- Insulates a steel tie plate from the laminated core limb it lies against. Otherwise the plate, which is earthed with the clamps, would touch the core's outermost sheet and earth the core a second time, and current would circulate through that contact and the core's earth strap.
- Datum: the limb's centre. Behind it: the core's flat outer face, 140 wide.
- In front: the tie plate, 80 wide and 1365 long, centred on the limb.
- Round the plate's ends, on the yokes: pressboard step blocks, 10 mm clear of the plate.
- Glass tape, wound round plate and limb, presses the sandwich together.
- Space between core and plate: 1 mm. Every extra tenth costs core section.
- Voltage across it is small, as the core is earthed at one point.
- Hot oil, steady vibration at 100 Hz.
- 1,200 a year.

With little voltage to hold, the liner is a mechanical separator first: it must not wear through under vibration or soften in oil. Pressboard meets both needs and soaks up the oil, so no air is left in it.

I use a single sheet, 1 mm thick, which fills the space given. The size is 90 x 1375 mm, so 5 mm shows past the tie plate on every side. A plate laid slightly askew then still has board under its edge, where a burr would otherwise reach the core. At 90 mm it stays well within the core's 140 mm face, and its edges clear the step blocks by 5 mm.

The sheet has no holes or notches; the tape's pressure holds it, with a little glue for assembly. A rectangle this long is cut on a guillotine straight from the board, which saves a die well over a metre long. A laser would char the edges and bring carbon into the oil.

CAD program (FreeCAD, mm):

```python
"""Flitch liner, between core and tie plate. The origin lies on the core's outer face, over the limb's centre; y runs along the limb, z toward the tie plate."""

import FreeCAD as App
import Part
from FreeCAD import Vector

PACKETS = ((330, 40), (310, 69), (290, 88), (260, 109), (230, 125), (190, 140), (140, 154))
WINDOW_H = 985
YOKE_H = PACKETS[0][0]
YOKE_SPAN = WINDOW_H + YOKE_H
FLITCH_W = 80
FLITCH_OVER = 25
FLITCH_L = YOKE_SPAN + 2 * FLITCH_OVER
FLITCH_LINER_T = 1
FLITCH_LINER_LIP = 5

length = FLITCH_W + 2 * FLITCH_LINER_LIP
width = FLITCH_L + 2 * FLITCH_LINER_LIP
t = FLITCH_LINER_T

result = Part.makeBox(length, width, t, Vector(-length / 2, -width / 2, 0))
Part.show(result)
```
